A padded shin roller spins on this bar, which stands out from the end of a crank and is held only there. Distances run from the crank's far side. The crank is a tube 50 mm wide and 30 mm deep, so it fills the first 50 mm. The roller, with its end play, takes the 513 mm from 175.5 to 688.5 mm, and its plain bushes are bored 39 mm. A collar keeps it from moving inward and an end washer with an M8 screw keeps it on. Legs push on the roller's middle with up to 770 N, and users drop the lever now and then. Sweat and cleaning fluid get onto it. One per machine makes 600 a year.

The bar is a cantilever. The roller's middle is at 432 mm and the crank ends at 50 mm, so 770 N acts on a 382 mm lever and gives 294 N·m.

I use 38 x 2.5 mm round tube in S355, which sees 127 MPa and leaves a reserve for dropped levers. A 30 x 2.5 tube would reach about 214 MPa. The 38 mm outside also gives the 39 mm bushes their running play without any machining.

The bar is 688.5 mm long. It starts level with the crank's far side, so it can be welded across the crank's full 50 mm, and it ends exactly where the washer seats. Its cut length and the collar's place therefore set the roller's end play. Sawing to length is the only operation before welding and powder coating. The open bore takes a welded-in nut for the end screw.

The model, in FreeCAD:

```python
"""Roller bar."""

import FreeCAD as App
import Part
from FreeCAD import Vector

AXLE_D = 38
AXLE_WALL = 2.5
AXLE_FROM = -407
ROLLER_X = 25
ROLLER_L = 495
CORE_OUT = 3
DISH_T = 2.5
ROLLER_HALF = ROLLER_L / 2 + CORE_OUT + 2 * DISH_T + 1  # to the collar and to the end washer
AXLE_TO = ROLLER_X + ROLLER_HALF

bore = AXLE_D - 2 * AXLE_WALL
length = AXLE_TO - AXLE_FROM

result = Part.makeCylinder(AXLE_D / 2, length).cut(Part.makeCylinder(bore / 2, length))
Part.show(result)
```
